Design the nose of an air nailer, which guides driver and nail and carries the magazine. Depths are below the body's lower face, on the driver's axis.
- Body: 62 mm bore, four M8 on a 58 mm square, turned 10° from the magazine's plane; the joint holds air.
- Cylinder foot 5 above the face. A rubber bumper, 36 mm at its foot and 54 at its rim, stands at 14 deep and passes on 8.3 kN on average.
- Driver: 7.5 mm rod with an 8 mm flute centred 2.7 behind the axis, and cut flat 0.3 behind it; its tip runs from 47 to 161.
- Nails: up to 90 mm, 7 mm heads, 3.1 mm shanks, arriving from behind down a 32° slope, heads at about 50.
- Magazine: 26 mm wide inside, one M6 bolt each side, 9 behind, 83 deep. Its pusher's rubber cushion rests on the nose 18 behind; when that is squeezed, the nose stops the pusher itself 15 up the slope from the bolts.
- Contact foot with a 15.6 mm bore slides on the tip; its 10 mm spring seats 18 ahead, 19 deep.
- 4,000 a year.

Nails and driver rub in the channel at every shot, and the bumper's blow passes through the flange, so the nose is 42CrMo4 hardened to 38 HRC. Its outline would waste most of a billet, so it is investment cast, then machined before hardening.

The channel is reamed to 7.8 mm: 0.4 mm a side round the head. Above it, a broached crescent with 0.15 mm of play keeps the driver from turning, so its flute always faces the next nail. A slot behind the channel lets shanks in; it widens from 4.2 to 5.0 mm toward the magazine. A 9 mm drilling clears the way for the heads.

The bumper's cup opens above, inside a 61.8 mm spigot with an O-ring. The flange is thicker between its bolts. A tongue 25.6 mm wide fits inside the magazine and is tapped M6 from side to side.

The tip is 15 mm outside, which leaves 3.6 mm of wall and 0.3 mm a side for the foot.

The part in FreeCAD (millimetres):

```python
"""Nose. The nail channel is drilled and reamed from the solid, in a jig that holds the finished spigot.

The origin is on the driver's axis, 164 below the body's lower face; z runs up and x rearward.
On the magazine, u runs up its slope from the bolts, and v upward, square to the slope."""

import FreeCAD as App
import Part
from FreeCAD import Vector
from math import cos, radians, tan

STOCK = 0.5  # on cast faces that are machined
BODY_Z = 164
BASE = 74
BASE_R = 9
NOSE_BOLTS = [(x, y) for x in (-29, 29) for y in (-29, 29)]
FOOT_BORE = 62
CYLINDER_Z = BODY_Z + 5
BUMPER_Z, CUP_FLOOR, CUP_D = 150, 36, 54
BLADE_GROUND = 7.5
BLADE_FLAT = 0.3
FLUTE_D = 8
FLANGE_Z, NOSE_TIP, NOSE_REAR, LUG_REAR, SPRING_TOP = 156, 14, 12, 18, 145
STEP_Z, BOWL_D = 153, (38, 60)  # the flange is thicker between its bolts, and a bowl hangs under it
CHANNEL, CHANNEL_TOP, DRIVER_GUIDE, SLOT_Z, PUSHER_STOP = 7.8, 120, 132, (20, 120), 15
HEAD_WAY, HEAD_WAY_D, HEAD_WAY_L, HEAD_WAY_RISE = (32, 32.2), 9, 21, 6  # the nail heads' way into the channel starts under the magazine's ledges and rises
NAIL_D = 3.1
NAIL_HEAD = 7
NAIL_X = (NAIL_HEAD - CHANNEL) / 2  # the first nail's head stands against the channel's front wall
FLUTE_X = NAIL_X + NAIL_D  # the blade's flute lies round the second nail's head
MAG_YAW, MAG_ANGLE, MAG_X, MAG_Z = 10, 32, 9, 81
MAG_WALL = 2
MAG_W = 15
WEB_W = 4
BOX_BOTTOM = -15
BOX_TOP = 14


def polygon(points):
    """A flat face with the given corners."""
    return Part.Face(Part.makePolygon(points + points[:1]))


def turned(*corners):
    """A round solid from the (diameter, height) corners of its section."""
    return polygon([Vector(d / 2, 0, z) for d, z in corners]).revolve(Vector(0, 0, 0), Vector(0, 0, 1), 360)


def drilled(d, depth, point):
    """A blind hole down from z = 0, with the drill's point."""
    return turned((0, 0), (d, 0), (d, -depth), (0, -depth - d / 2 / tan(radians(point / 2))))


def across(half, *corners):
    """A side view from (x, z) or (x, z, radius) corners, given its width from -half to half."""
    part = polygon([Vector(c[0], -half, c[1]) for c in corners]).extrude(Vector(0, 2 * half, 0))
    for x, z, radius in (c for c in corners if len(c) > 2):
        corner = Vector(x, 0, z)
        edge = min(part.Edges, key=lambda e: e.CenterOfMass.distanceToPoint(corner))
        part = part.makeFillet(radius, [edge])
    return part


def along(x, v):
    """The u at which the line v of the magazine crosses the upright x."""
    return (x - MAG_X) / cos(radians(MAG_ANGLE)) + v * tan(radians(MAG_ANGLE))


def on_magazine(part):
    """A part drawn in the magazine's frame, set in its place on the nose."""
    return part.rotated(Vector(0, 0, 0), Vector(0, 1, 0), -MAG_ANGLE).translated(Vector(MAG_X, 0, MAG_Z))


def nose_outside():
    side = BASE / 2 * tan(radians(MAG_YAW))
    edge = BASE / 2
    corners = [(edge, -side), (edge, side), (side, edge), (-side, edge), (-edge, side), (-edge, -side), (-side, -edge), (side, -edge)]
    step = polygon([Vector(x, y, STEP_Z) for x, y in corners]).extrude(Vector(0, 0, FLANGE_Z - STEP_Z))
    flange = Part.makeBox(BASE, BASE, BODY_Z - FLANGE_Z, Vector(-edge, -edge, FLANGE_Z))
    uprights = [e for e in flange.Edges if abs(e.tangentAt(e.FirstParameter).z) > 0.9]
    flange = flange.makeFillet(BASE_R, uprights).fuse(step)
    for x, y in NOSE_BOLTS:
        flange = flange.cut(Part.makeCylinder(4.25, 20, Vector(x, y, FLANGE_Z - 10)))
    flange = flange.rotated(Vector(0, 0, 0), Vector(0, 0, 1), MAG_YAW)

    # Spigot with its groove
    d, z = FOOT_BORE - 0.2, BODY_Z + 2.5
    spigot = turned((0, BODY_Z), (d, BODY_Z), (d, z - 1.2), (59.1, z - 1.2), (59.1, z + 1.2), (d, z + 1.2), (d, CYLINDER_Z), (0, CYLINDER_Z))

    barrel = turned((0, NOSE_TIP), (13, NOSE_TIP), (15, NOSE_TIP + 2), (15, 41), (16, 42), (16, 141), (22, SPRING_TOP), (BOWL_D[0], SPRING_TOP), (BOWL_D[1], STEP_Z), (0, STEP_Z))
    rear = across(6.5, (0, 42), (NOSE_REAR, 42, 3), (NOSE_REAR, 132, 6), (22, 146), (22, FLANGE_Z), (0, FLANGE_Z))
    front = across(7, (-25, SPRING_TOP, 1.5), (0, SPRING_TOP), (0, FLANGE_Z), (-25, FLANGE_Z))

    # Tongue inside the magazine's mouth; it backs the pusher's cushion, and its square corner limits the squeeze
    low, high, half = BOX_BOTTOM + 3, BOX_TOP - MAG_WALL - 0.3, MAG_W - MAG_WALL - 0.2
    tongue = across(half, (along(1, low), low, 1), (along(LUG_REAR, low), low, 1), (PUSHER_STOP, 7), (PUSHER_STOP, high), (along(1, high), high, 1))

    return flange.fuse(spigot).fuse(barrel).fuse(rear).fuse(front).fuse(on_magazine(tongue)).removeSplitter()


def nose_cores():
    """The bumper's cup with a funnel to the blade's guide, and the slot for the shanks, which widens toward the magazine."""
    top, (low, high), slot = CYLINDER_Z + STOCK, SLOT_Z, WEB_W - MAG_WALL
    upper = turned((0, DRIVER_GUIDE - 5), (3, DRIVER_GUIDE - 5), (8.6, DRIVER_GUIDE), (11, BUMPER_Z), (CUP_FLOOR, BUMPER_Z), (CUP_D - 1.2, BUMPER_Z + 7.5), (CUP_D + 0.2, top), (0, top))
    corners = [(3, -slot - 0.1), (25, -slot - 0.7), (25, slot + 0.7), (3, slot + 0.1)]
    shanks = polygon([Vector(x, y, low) for x, y in corners]).extrude(Vector(0, 0, high - low))
    return upper, shanks


def nail_channel():
    """The reamed channel, with the driver's guide broached in line with it."""
    play = (CHANNEL - BLADE_GROUND) / 2
    horns = BLADE_FLAT + play
    height = DRIVER_GUIDE - CHANNEL_TOP + 2
    bore = Part.makeCylinder(CHANNEL / 2, DRIVER_GUIDE - NOSE_TIP, Vector(0, 0, NOSE_TIP))

    # Steel that stays in the blade's flute and behind its horns, above the drill's point
    flute = Part.makeCylinder(FLUTE_D / 2 - play, height, Vector(FLUTE_X, 0, CHANNEL_TOP - 1))
    beyond = Part.makeBox(10, 20, height, Vector(horns, -10, CHANNEL_TOP - 1))
    point = CHANNEL / 2 / tan(radians(118 / 2))
    cone = Part.makeCone(CHANNEL, 0, 2 * point, Vector(0, 0, CHANNEL_TOP - point))
    return bore.cut(flute.fuse(beyond).cut(cone))


nail_entry = on_magazine(
    drilled(HEAD_WAY_D, HEAD_WAY_L, point=118)
    .rotated(Vector(0, 0, 0), Vector(0, 1, 0), 90 + HEAD_WAY_RISE)
    .translated(Vector(HEAD_WAY[0], 0, HEAD_WAY[1]))
)
magazine_pin = Part.makeCylinder(3, 30, Vector(MAG_X, -15, MAG_Z), Vector(0, 1, 0))

result = nose_outside()
for hollow in (*nose_cores(), nail_channel(), nail_entry, magazine_pin):
    result = result.cut(hollow)

Part.show(result)
```
